This part carries a thruster fan out beyond the 140 mm radius deck of a hanging mock-up, and a light sensor just inside the deck's rim. All distances are from the hanging axis and the deck's top face. Two M3 screws come up through the deck at 80 and 100 mm. A 20 x 23 mm sensor board, 20 mm along the part, is centred at 128.5 mm, with an M2.5 screw at 133 mm and solder pins below it at 123 mm. The fan, 40 x 40 x 10 mm with holes on a 32 mm square, is centred 160 mm out and 22 mm up and blows square to the part. The reach is limited to 275 mm. A downward knock of 50 N may land on the outer end; indoors, one a year.

The fan's thrust is tiny, so the 50 N knock decides the section. I mill the part from 12.7 x 9.5 mm bar in 6061-T6, running from 75 to 205 mm.

The fan stands in a seat 40.4 mm long, open at the front, with a 2 mm floor and a 3.2 mm wall behind. Two 3.4 mm holes through the wall take the fan's lower screws. A notch 21 mm long lowers the wall by 2 mm, so that it blocks less of the air.

The notch and the fan's inner screw hole are nearly equal weak sections. At the notch, 50 x 55.5 = 2,775 N mm gives 69 MPa in simple bending and about 90 MPa with the L section's lopsidedness. The alloy yields well above 200 MPa.

The sensor board lies in a 0.8 mm deep seat that stops it turning on its single screw, and a 3.3 mm deep relief clears its pins. The M3 holes are blind.

CAD program (CadQuery, mm):

```python
"""Left arm. It runs toward -x from the hanging axis at x = 0, and the deck's top face is z = 0; y = 0 is the bar's middle, 4 mm in front of the axis."""

import math
import cadquery as cq

CLEAR = {2.5: 2.9, 3: 3.4, 4: 4.5, 8: 8.4}  # clearance holes
PITCH = {2.5: 0.45, 3: 0.5, 4: 0.7, 8: 1.25, 10: 1.5}
DECK_T = 4
FOOT_H = 4
POST_H = 28
LOWER_TOP = FOOT_H + DECK_T
UPPER_Z = LOWER_TOP + POST_H
DECK_TOP = UPPER_Z + DECK_T
DRILL_HALF_ANGLE = math.radians(59)
FAN_W = 40
FAN_HOLES = 32
ARM_W, ARM_H, ARM_ROOT, ARM_TIP = 12.7, 9.525, 75, 205
FAN_X = {-1: -160, 1: 185}
SENSOR_X = {-1: -128.5, 1: 151}
ARM_SCREW_X = {-1: (-80, -100), 1: (83, 124)}
ARM_TAP, ARM_DRILL = 6.3, 7.3
GROOVES, GROOVE_PITCH, GROOVE_DEPTH, SEAM_X = 4, 2.6, 0.6, 107
SEAT_L, SEAT_FLOOR, SEAT_WALL, SEAT_CORNER = FAN_W + 0.4, 2, 3.2, 2.5
AIR_NOTCH_L, AIR_NOTCH_DEPTH = 21, 2
SENSOR_SEAT_DEPTH, SENSOR_SEAT_PLAY, PIN_RELIEF_W, PIN_RELIEF_DEPTH = 0.8, 0.3, 6, 3.3
FAN_Z = DECK_TOP + SEAT_FLOOR + FAN_W / 2
FAN_SCREW_Z = FAN_Z - FAN_HOLES / 2
SENSOR_L = 20
SENSOR_SCREW_X = 4.5
SENSOR_HEADER_X = -5.5


def block(width, depth, height, at):
    """A box that stands with the middle of its base at a point."""
    return cq.Workplane("XY").box(width, depth, height, centered=(True, True, False)).translate(at)


def tapped_hole(m, thread, drilled, at):
    """A blind tapped hole with its drill's point; it enters at a point and runs up."""
    drill_r = (m - PITCH[m]) / 2
    return (
        cq.Workplane("XZ")
        .polyline([
            (0, 0),
            (m / 2, 0),
            (m / 2, thread),
            (drill_r, thread),
            (drill_r, drilled),
            (0, drilled + drill_r / math.tan(DRILL_HALF_ANGLE)),
        ])
        .close()
        .revolve(360, (0, 0), (0, 1))
        .translate(at)
    )


side = -1

fan, sensor = FAN_X[side], SENSOR_X[side]
groove_end = sensor - side * SENSOR_L / 2

arm = block(ARM_TIP - ARM_ROOT, ARM_W, ARM_H, (side * (ARM_ROOT + ARM_TIP) / 2, 0, 0))

grooves = (
    cq.Workplane("YZ", origin=(side * ARM_ROOT, 0, ARM_H))
    .rarray(GROOVE_PITCH, 1, GROOVES, 1)
    .polygon(4, 2 * GROOVE_DEPTH)
    .extrude(groove_end - side * ARM_ROOT)
)
seam = (
    cq.Workplane("XZ", origin=(side * SEAM_X, 0, ARM_H))
    .polygon(4, 2 * GROOVE_DEPTH)
    .extrude(ARM_W, both=True)
)
arm = arm.cut(grooves).cut(seam)

arm = (
    arm
    .cut(block(SENSOR_L + SENSOR_SEAT_PLAY, ARM_W, ARM_H, (sensor, 0, ARM_H - SENSOR_SEAT_DEPTH)))
    .cut(block(PIN_RELIEF_W, ARM_W, ARM_H, (sensor + side * SENSOR_HEADER_X, 0, ARM_H - PIN_RELIEF_DEPTH)))
    .cut(block(AIR_NOTCH_L, ARM_W, ARM_H, (fan, 0, ARM_H - AIR_NOTCH_DEPTH)))
)

fan_seat = (
    cq.Workplane("XZ", origin=(fan, ARM_W / 2 - SEAT_WALL, SEAT_FLOOR + FAN_W / 2))
    .rect(SEAT_L, FAN_W)
    .extrude(ARM_W)
    .edges("|Y")
    .fillet(SEAT_CORNER)
)
fan_screws = (
    cq.Workplane("XZ", origin=(fan, ARM_W / 2, FAN_SCREW_Z - DECK_TOP))
    .pushPoints([(k * FAN_HOLES / 2, 0) for k in (-1, 1)])
    .circle(CLEAR[3] / 2)
    .extrude(ARM_W)
)
sensor_screw = (
    cq.Workplane("XY", origin=(sensor + side * SENSOR_SCREW_X, 0, 0))
    .circle(2.5 / 2)
    .extrude(ARM_H)
)
arm = arm.cut(fan_seat).cut(fan_screws).cut(sensor_screw)

for x in ARM_SCREW_X[side]:
    arm = arm.cut(tapped_hole(3, ARM_TAP, ARM_DRILL, (x, 0, 0)))

result = arm
```
